Some water always finds its way into a boat's bilge. Design the tray that keeps the control board out of it; a separate lid closes the top.

From the centre of the tray's underside, in mm:
- Board: 120 x 86 x 1.6, with 3.2 holes at (±54, ±37). Solder joints and lead ends stick out below it.
- Lid: rests at z 24. Its four columns, 9 in diameter, press on the board round those holes, and 2.9 x 9.5 screws pass down through column and board, reaching 7.5 below the board's top.
- Hull: two bosses with pilots for 2.9 mm screws at (±73, 0), and four plain posts at (±60, ±30), all level with the underside.

All plugs enter through the lid. The boat gets dropped onto its keels now and then. Production is 6,000 a year.

The tray needs an unbroken floor and walls, with every lead going in from above. I mould it in ABS with walls of about 2 mm, open only at the top.

The inside is 123 x 89 mm at the floor, 1.5 mm clear of the board all round. Four standoffs hold the board 9 mm above the underside, which leaves 7 mm for solder joints and for any water that does get in. Each standoff has a pilot hole, so the same four screws clamp lid, board and tray. The pilots stop just inside the 2 mm floor and don't pierce it.

Two ears, outside the walls, take the hull's screws at ±73 mm. That way no mounting hole opens into the box, and the tray can be screwed down before the board goes in. The floor rests on the four plain posts, so it isn't hung from the ears alone when the boat is dropped.

The part in FreeCAD (millimetres):

```python
"""Board box. Keeps the control board out of the bilge"""

import math
import FreeCAD as App
import Part
from FreeCAD import Vector

SIDES = (-1, 1)  # port, starboard
DRAFT = 1
PILOT = 2.3
CLEAR = 3.2
BOX_EAR_X = 73
BOARD_W = 120
BOARD_L = 86
BOARD_Z = 9
BOX_H = 24
BOX_T = 2
BOARD_HOLES = [(x, y) for x in (-54, 54) for y in (-37, 37)]


def tan(angle):
    return math.tan(math.radians(angle))


def post(x, y, z0, z1, d, draft=DRAFT):
    """A round boss or core pin, d across at z0, that narrows toward z1."""
    high = abs(z1 - z0)
    return Part.makeCone(d / 2, d / 2 - high * tan(draft), high, Vector(x, y, z0), Vector(0, 0, z1 - z0))


def rounded_rectangle(x, y, z, wide, long, r):
    """A closed wire, wide x long about (x, y), with corners of radius r."""
    dx, dy = wide / 2 - r, long / 2 - r
    arcs = []
    for i, (sx, sy) in enumerate([(1, 1), (-1, 1), (-1, -1), (1, -1)]):
        points = []
        for step in (0, 45, 90):
            a = math.radians(90 * i + step)
            points.append(Vector(x + sx * dx + r * math.cos(a), y + sy * dy + r * math.sin(a), z))
        arcs.append(points)
    edges = []
    for i, points in enumerate(arcs):
        edges.append(Part.Arc(*points).toShape())
        edges.append(Part.LineSegment(points[2], arcs[(i + 1) % 4][0]).toShape())
    return Part.Wire(edges)


def slab(x, y, wide, long, z0, z1, r, draft=DRAFT):
    """A pad, rib or pocket, wide x long at z0, that narrows toward z1."""
    inset = abs(z1 - z0) * tan(draft)
    start = rounded_rectangle(x, y, z0, wide, long, r)
    end = rounded_rectangle(x, y, z1, wide - 2 * inset, long - 2 * inset, r - inset)
    return Part.makeLoft([start, end], True, True)


wide, long = BOARD_W + 3, BOARD_L + 3
tray = slab(0, 0, wide + 2 * BOX_T + 0.8, long + 2 * BOX_T + 0.8, 0, BOX_H, 5.4, 0.6)
tray = tray.fuse(slab(0, 0, 2 * BOX_EAR_X + 11, 14, 0, BOX_T, 5)).removeSplitter()
tray = tray.cut(slab(0, 0, wide, long, BOX_T, BOX_H + 1, 3, -0.6))
tray = tray.multiFuse([post(x, y, BOARD_Z, 1, 6.2, -DRAFT) for x, y in BOARD_HOLES]).removeSplitter()
tray = tray.cut([post(x, y, BOARD_Z + 0.1, BOX_T - 0.2, PILOT + 0.1, 0.5) for x, y in BOARD_HOLES])
tray = tray.cut([Part.makeCylinder(CLEAR / 2, BOX_T + 2, Vector(s * BOX_EAR_X, 0, -1)) for s in SIDES])

result = tray.removeSplitter()
Part.show(result)
```
